A bench fume extractor needs a hose that two hands bend to any side and that then stays put, carrying 40 m³/h; 20,000 a year. Its lower end stands 99 mm above the bench, on a spigot 68.4 across tapering to 68.0 over 12 mm, inside a ring of 73.4 bore that reaches 24 mm up and has a 0.7 mm bead at 22.2 mm. Its upper end takes a rubber hood of about 42 g with a 72.2 mm sleeve, 26 long, whose mouth lies 52 mm beyond the hose's end. The middle of that mouth must come within 100 mm of the bench, 300 mm from the hose's axis, and for storage the hose must shorten to 400 mm.

Staying put without an arm asks for folds with two stable states. PP stands repeated folding, and blow moulding gives a wall of 0.35 mm, thin enough to snap.

Each of the 25 folds is 9 deep at 20 pitch, with a short flank and a long one. The short flank snaps inside out: all round it takes off about 12 mm, on one side it bends the hose by about 11°. Thirteen bent folds turn the mouth down to 80 to 95 mm above the bench, about 300 mm out. With all shut, 633 mm becomes 333.

The bore stays at 54 mm, so air runs at 4.9 m/s.

The lower cuff has a 67.5 bore and stretches over the spigot. Above it, 96 mm of shallow ribs do not fold, and their second groove takes the ring's bead. The upper cuff is plain, 73 across and 19 long, for the sleeve.

CAD program (CadQuery, mm):

```python
"""Hose."""

import cadquery as cq

WALL = 2
HOSE_D = 73
HOSE_WALL = 0.35  # thin enough for the folds to snap over
NECK_RIBS, NECK_RIB = 32, [(0.9, 0.6), (0.9, 1.8), (0, 2.4), (0, 3)]
FOLDS, FOLD = 25, [(9, 7), (9, 7.8), (0, 19.5), (0, 20)]  # pulled open
COLLAR_CUFF_D, COLLAR_CUFF, CUFF_SHOULDER, HOOD_CUFF = 68.2, 18, 4, 19
NECK_L = COLLAR_CUFF + NECK_RIBS * NECK_RIB[-1][1]
HOSE_L = NECK_L + FOLDS * FOLD[-1][1] + HOOD_CUFF


def hose_section(trim):
    """Half of the hose's outside, with both cuffs longer by the trim."""
    radius, z = HOSE_D / 2, COLLAR_CUFF
    corners = [(0, -trim), (COLLAR_CUFF_D / 2, -trim), (COLLAR_CUFF_D / 2, z - CUFF_SHOULDER), (radius, z - 1), (radius, z)]
    for fold in [NECK_RIB] * NECK_RIBS + [FOLD] * FOLDS:
        corners += [(radius - depth, z + rise) for depth, rise in fold]
        z += fold[-1][1]
    corners = corners[:-1] + [(radius, HOSE_L + trim), (0, HOSE_L + trim)]
    return cq.Workplane("XZ").polyline(corners).close()


inside = hose_section(WALL).offset2D(-HOSE_WALL, "intersection").revolve(360, (0, 0), (0, 1))
core = cq.Workplane("XY").circle(HOSE_D / 4).extrude(HOSE_L)
hose = hose_section(0).revolve(360, (0, 0), (0, 1)).cut(inside).cut(core)

result = hose
```
